- Landing leg and gear cover under each rotor of a 60 g toy quadcopter.
- Datum: rotor axis; x outward along the arm, z up from the ground.
- Joint with the pod at z 19.5: R9 round the rotor, R6.2 round the motor at x -9.3. The arm continues inward to x -21, there 9.4 mm wide with its underside at z 16.8.
- Pod fixings: Ø3 boss with 1.1 pilot, down to z 18.6 at x -17.6; ear, 1 mm thick, with Ø1.7 hole at x 10.4; self-tapping screws 1.4 x 4, head Ø2.7. Two 1 mm tongues of the pod enter the cup at x 0, out to y ±7.85 and down to z 18.3, and locate it.
- Inside: gear Ø15, underside z 14.5; pinion Ø4.7, z 14.3 to 16.8; motor shaft down to z 13.6.
- Motor Ø7, front face z 17.4: must not drop or lean.
- Rotor shaft Ø1.46, lower end z 14.5, chamfered 0.3 to Ø0.86: pushed down with up to 60 N when a propeller is fitted.
- Fingers kept out. Fall: 0.75 m.
- 400,000 a year.

This part takes three loads: the landing, the motor's weight and the push on the shaft. One ABS moulding with 1 mm walls carries them all.

A cup follows the pod's outline and leaves about 0.3 mm round the gear. Below it a hollow cone leans out to a rounded tip on the rotor axis, with a 2.5 mm solid sole. A fin rises from the sole to z 14.45, just under the shaft. Its top is 1.6 x 1.4 mm, so 60 N puts 27 MPa in the fin. Right under the shaft's smaller end the pressure is higher, and will dent it slightly.

Two ledges stop 0.3 mm below the motor, and their cheeks stand 0.12 mm off the can to back it against the gears' thrust.

One screw enters from below at x -17.6, in a socket that locates the pod's boss. The other comes down through the ear. The leg's two windows are 2.2 mm wide, too narrow for a finger, and are formed where cavity and core meet, so no slides are needed.

The model, in build123d:

```python
"""Foot. Gear cover and leg, in the pod's frame."""

import math
from build123d import *

WALL = 1.0
DRAFT = 2
SEAM = 19.5  # height of the joint between the pod above and the foot below
SLIP = 0.2  # play of the pod's boss in its socket, to which the socket adds 0.1
END_LEAN = 3
ARM_AT_POD = (-9.3, 4.2, 23.9, 17.2)
ARM_AT_ROOT = (-48, 5.8, 25.5, 16.0)
ARM_BEVEL_TOP, ARM_BEVEL_UNDER, ARM_LEAN = 2.4, 1.3, 5
ARM_JOINT = -21
ARM_FLANK = 1.8
CENTRES = 9.3
GEAR_Z = 14.5
ANVIL_GAP, ANVIL_SIZE = 0.05, (1.6, 1.4)  # at rest, and while a propeller is pressed on, the shaft stands on an anvil in the foot
MOTOR_D = 7
MOTOR_Z = 17.4
POD_R = 9
LOBE_R = 6.2
DUCT_ANGLES = (125, 235)
LUG_AT, LUG_R, LUG_BOTTOM = 10.4, 1.7, 14.4
FOOT_SCREW_AT = -17.6
ARM_SEAT = 17.6
CUP_BOTTOM, CUP_ROUND, LEG_BLEND = 12.2, 2.5, 2
LEG_TOP, LEG_TOP_AT, LEG_TIP_R = (9.0, 6.6), -2.6, 2.3  # half length and half width where it meets the cup
LEG_WINDOW_AT, LEG_WINDOW_Z, LEG_WINDOW_WIDTH = -1.5, (5.4, 9.6), 2.2
LEG_SOLE = 2.5
SCREW_HEAD_D = 2.7
PILOT_D, CLEAR_D, BOSS_D, PILOT_DEPTH = 1.1, 1.7, 3.0, 3.7


def tan(degrees):
    return math.tan(math.radians(degrees))


def polar(radius, degrees):
    return radius * math.cos(math.radians(degrees)), radius * math.sin(math.radians(degrees))


def mirrored(half):
    """A whole outline from its half at +x."""
    return [*half, *((-x, y) for x, y in reversed(half))]


def arm_size(x):
    """Half width, ridge and underside of the arm at x."""
    t = (x - ARM_AT_POD[0]) / (ARM_AT_ROOT[0] - ARM_AT_POD[0])
    return [a + t * (b - a) for a, b in zip(ARM_AT_POD[1:], ARM_AT_ROOT[1:])]


def arm(side, inset=0.0, start=ARM_AT_POD[0], end=ARM_AT_ROOT[0]):
    """The upper (1) or lower (-1) half of an arm: leaning flanks, bevels and a flat ridge. With inset, the room inside."""
    with BuildPart() as half_arm:
        for x in (start, end):
            half, ridge, underside = arm_size(x)
            rise, bevel = (ridge - SEAM, ARM_BEVEL_TOP) if side > 0 else (SEAM - underside, ARM_BEVEL_UNDER)
            flank = ARM_FLANK if inset and side > 0 else inset
            half, rise, bevel, past = half - flank, rise - inset, bevel + 0.4 * inset - flank, inset
            shoulder = half - (rise - bevel) * tan(ARM_LEAN)
            outline = [(half + past * tan(ARM_LEAN), -past), (shoulder, rise - bevel), (shoulder - bevel, rise)]
            with BuildSketch(Plane.YZ.offset(x)) as section:
                Polygon(*mirrored([(y, SEAM + side * z) for y, z in outline]))
                if not inset:
                    fillet(section.vertices().filter_by(lambda v: abs(v.Y - SEAM) > 0.1), 1.0)
        loft(ruled=True)
    return half_arm.part


def arm_end(x, way):
    """Cuts a lower half arm off at x with draft; way: the side that goes."""
    with BuildPart() as beyond:
        with BuildSketch(Plane.XZ):
            Polygon(*[(x + way * (z - SEAM) * tan(END_LEAN), z) for z in (10, 22)], (x + way * 3, 22), (x + way * 3, 10))
        extrude(amount=8, both=True)
    return beyond.part


def pod_outline(inset=0.0):
    """A drop shape round the gear and the motor."""
    angle = 90 + math.degrees(math.asin((POD_R - LOBE_R) / CENTRES))
    big, small = POD_R - inset, LOBE_R - inset
    (ax, ay), (bx, by) = polar(big, angle), polar(small, angle)
    with BuildSketch() as outline:
        with BuildLine():
            ThreePointArc((ax, -ay), (big, 0), (ax, ay))
            Line((ax, ay), (bx - CENTRES, by))
            ThreePointArc((bx - CENTRES, by), (-CENTRES - small, 0), (bx - CENTRES, -by))
            Line((bx - CENTRES, -by), (ax, -ay))
        make_face()
    return outline.sketch


def pod_dome(height, radius, inset=0.0):
    """The pod's dome above the seam, or with a negative height the foot's cup below it. With inset, the room inside."""
    way = math.copysign(1, height)
    with BuildPart() as dome:
        outline = Pos(0, 0, SEAM - way * inset) * pod_outline(inset * (1 - tan(DRAFT)))
        extrude(outline, abs(height), dir=(0, 0, way), taper=DRAFT)
        fillet(dome.faces().sort_by(Axis.Z)[-1 if way > 0 else 0].edges(), radius - inset)
    return dome.part


def post(diameter, start, end, draft=0.75):
    """A round boss on z that has the diameter at its free end, start, and grows by the draft toward its root, end."""
    with BuildPart() as boss:
        with BuildSketch(Plane.XZ):
            Polygon((0, start), (diameter / 2, start), (diameter / 2 + abs(end - start) * tan(draft), end), (0, end))
        revolve()
    return boss.part


def pilot_hole(mouth, way=1, depth=PILOT_DEPTH):
    """The cored hole for a self-tapping screw, from the height mouth upward (way 1) or downward."""
    return post(PILOT_D + 0.04 - 2 * depth * tan(0.65), mouth + way * depth, mouth - way * 0.2, 0.65)


def rib(outline, thickness, draft=0.75):
    """A rib in the xz plane between its first two points (x, z), its free edge, and the other two, its root."""
    with BuildPart() as web:
        for (x0, z), (x1, _) in (outline[:2], outline[2:]):
            with BuildSketch(Plane.XY.offset(z)):
                with Locations(((x0 + x1) / 2, 0)):
                    Rectangle(abs(x1 - x0), thickness + 2 * abs(z - outline[0][1]) * tan(draft))
        loft(ruled=True)
    return web.part


def lug(end, flare=0.0):
    """The ear for the screw on a pod's outer side, from the seam to the height end; flare widens its root."""
    with BuildPart() as ear:
        with BuildSketch(Plane.XY.offset(SEAM)):
            SlotCenterPoint((LUG_AT - 2, 0), (LUG_AT, 0), 2 * LUG_R)
            if flare:
                Polygon((LUG_AT - 3, -LUG_R - flare), (LUG_AT + 0.7, 0.3 - LUG_R), (LUG_AT + 0.7, LUG_R - 0.3), (LUG_AT - 3, LUG_R + flare))
        extrude(amount=end - SEAM, taper=1)
    return ear.part


def arm_screw_socket(x):
    """A boss in a lower half arm, whose socket locates the pod's boss; and the holes in it."""
    boss = post(BOSS_D + SLIP + 2 * WALL, SEAM, arm_size(x)[2] + 0.6)
    holes = [post(BOSS_D + SLIP + 0.1, ARM_SEAT + WALL, SEAM + 1, 3), post(SCREW_HEAD_D + 0.4, ARM_SEAT, 15), post(CLEAR_D, 15, SEAM, 0)]
    return Pos(x, 0) * boss, [Pos(x, 0) * hole for hole in holes]


DUCTS = [Location((-CENTRES, 0, 0), (0, 0, angle)) for angle in DUCT_ANGLES]


def leg(inset=0.0):
    """The cone under the gear cup, which leans out from below the motor to the rotor's axis."""
    with BuildPart() as cone:
        for x, z, radii in ((LEG_TOP_AT, CUP_BOTTOM + 0.6, LEG_TOP), (0.3, 0, (LEG_TIP_R + 0.1, LEG_TIP_R))):
            with BuildSketch(Plane.XY.offset(z + inset)):
                with Locations((x, 0)):
                    Ellipse(*[r - 0.74 * inset for r in radii])
        loft()
        fillet(cone.faces().sort_by(Axis.Z)[0].edges(), 2.0 - inset)
    return cone.part


def leg_windows():
    low, high = LEG_WINDOW_Z
    with BuildPart() as windows:
        with BuildSketch(Plane.XZ.shift_origin((LEG_WINDOW_AT, 0, 0))):
            Polygon(*mirrored([(LEG_WINDOW_WIDTH / 2, low), (LEG_WINDOW_WIDTH / 2, high)]))
        extrude(amount=8, both=True)
    return windows.part


with BuildPart() as foot:
    add(pod_dome(CUP_BOTTOM - SEAM, CUP_ROUND))
    add(leg())
    fillet(foot.edges(Select.NEW), LEG_BLEND)
    add(arm(-1, start=-CENTRES - 2, end=ARM_JOINT - 1) - arm_end(ARM_JOINT, -1))
    add(lug(LUG_BOTTOM))
    add([pod_dome(CUP_BOTTOM - SEAM, CUP_ROUND, WALL), leg(WALL), leg_windows()], mode=Mode.SUBTRACT)
    add(arm(-1, WALL, start=-CENTRES - 2, end=ARM_JOINT) - arm_end(ARM_JOINT + WALL, -1), mode=Mode.SUBTRACT)
    # The anvil under the rotor shaft: a fin that stands on the leg's sole and leans on its outer wall
    top, half = GEAR_Z - ANVIL_GAP, ANVIL_SIZE[0] / 2
    fin = rib([(-half, top), (half, top), (-half - 0.4, WALL), (POD_R, WALL)], ANVIL_SIZE[1], 0.6)
    add([fin & (leg(WALL / 2) + post(2 * POD_R, CUP_BOTTOM, SEAM)), leg(WALL / 2) & post(2 * POD_R, LEG_SOLE, 0)])
    boss, holes = arm_screw_socket(FOOT_SCREW_AT)
    add(boss)
    add(holes, mode=Mode.SUBTRACT)
    with Locations((LUG_AT, 0)):
        add(pilot_hole(SEAM, -1), mode=Mode.SUBTRACT)
    # Two ledges keep the motor up in its sleeve, and their cheeks back the can against the gears' thrust
    seat, cheek = MOTOR_Z - 0.3, MOTOR_D / 2 + 0.12
    ledge = rib([(2.7, seat), (LOBE_R, seat), (2.6, CUP_BOTTOM), (LOBE_R, CUP_BOTTOM)], WALL)
    ledge += rib([(cheek, seat + 1.2), (LOBE_R, seat + 1.2), (cheek - 0.02, seat), (LOBE_R, seat)], WALL - 0.03)
    ledge += rib([(cheek + 0.4, seat + 1.8), (LOBE_R, seat + 1.8), (cheek, seat + 1.2), (LOBE_R, seat + 1.2)], WALL - 0.046)
    add([pod_dome(CUP_BOTTOM - SEAM, CUP_ROUND, WALL / 2) & (duct * ledge) for duct in DUCTS])

result = foot.part
```
